- Holds a rover's battery inside the body, even if the rover rolls over.
- Battery: 138 x 46 x 25 mm, 380 g, lying flat. Its leads leave one short end, 19 mm above its underside.
- Closed by a hook-and-loop strap 20 mm wide, which must open by hand from above.
- Datum: midway between two frame members, on their top faces. The members run parallel, 20 mm wide, with centrelines 77.5 mm to each side; their slots take M5 nuts. The battery's length runs from one to the other.
- Below the datum, 20 mm is free between the members.
- On one long side, a tray of electronics begins 36 mm from the middle. Its circuit board overhangs it and begins at 31 mm, with its underside 20.6 mm above the datum.
- Damp, down to -10 °C.
- 10 a year.

The pack weighs under 4 N, so this is a matter of locating it and leaving the strap and leads free. A base 175 x 51.6 x 3 mm bridges both frame members, with one M5 hole over each slot. The 25.8 mm half width stays 10 mm clear of the tray, and 5 mm clear of the board's edge.

A fence 12 mm high surrounds the pack with 0.3 mm of play on each side and takes sideways knocks. It ends 7 mm below the leads, so they pass over it without a notch. At the ends it stops short of the screw heads.

The strap holds the pack down. Notches 22 mm wide cut fence and base back to the pack's own width, so the strap runs under the base and lies snug on the battery's sides.

All of it rises straight from a flat plate, so it prints flat in PETG without support.

The part in build123d (millimetres):

```python
"""Battery cradle."""

from functools import cache
from build123d import *

FRONT = 235
SKIN = 3
PROFILE = 20
LOW_CROSS_X = 70
FRONT_CROSS_X = FRONT - PROFILE / 2
PLAY = 0.3
CLEAR = {3: 3.4, 4: 4.5, 5: 5.5, 8: 8.2}  # M8 is for pivots, and fits closely
TRAY = (175, 150)
PACK, STRAP_W = (138, 46, 25), 20
TRAY_X = (LOW_CROSS_X + FRONT_CROSS_X) / 2
TRAY_ROWS = (LOW_CROSS_X - TRAY_X, FRONT_CROSS_X - TRAY_X)
CUT = Mode.SUBTRACT


def block(xs, ys, zs, mode=Mode.ADD):
    with Locations((sum(xs) / 2, sum(ys) / 2, sum(zs) / 2)):
        Box(abs(xs[1] - xs[0]), abs(ys[1] - ys[0]), abs(zs[1] - zs[0]), mode=mode)


@cache
def make_battery_cradle():
    length, width = PACK[0] + 2 * PLAY, PACK[1] + 2 * PLAY
    with BuildPart() as cradle:
        with BuildSketch():
            RectangleRounded(TRAY[0], width + 5, 4)
            with Locations(*[(x, 0) for x in TRAY_ROWS]):
                Circle(CLEAR[5] / 2, mode=CUT)
        extrude(amount=SKIN)
        with BuildSketch(Plane.XY.offset(SKIN)):
            RectangleRounded(length + 5, width + 5, 3)
            Rectangle(length, width, mode=CUT)
        extrude(amount=12)
        for s in (-1, 1):  # notches for the strap
            block((-STRAP_W / 2 - 1, STRAP_W / 2 + 1), (s * PACK[1] / 2, s * PACK[1]), (0, PACK[2]), CUT)
    return cradle.part


result = make_battery_cradle()
```
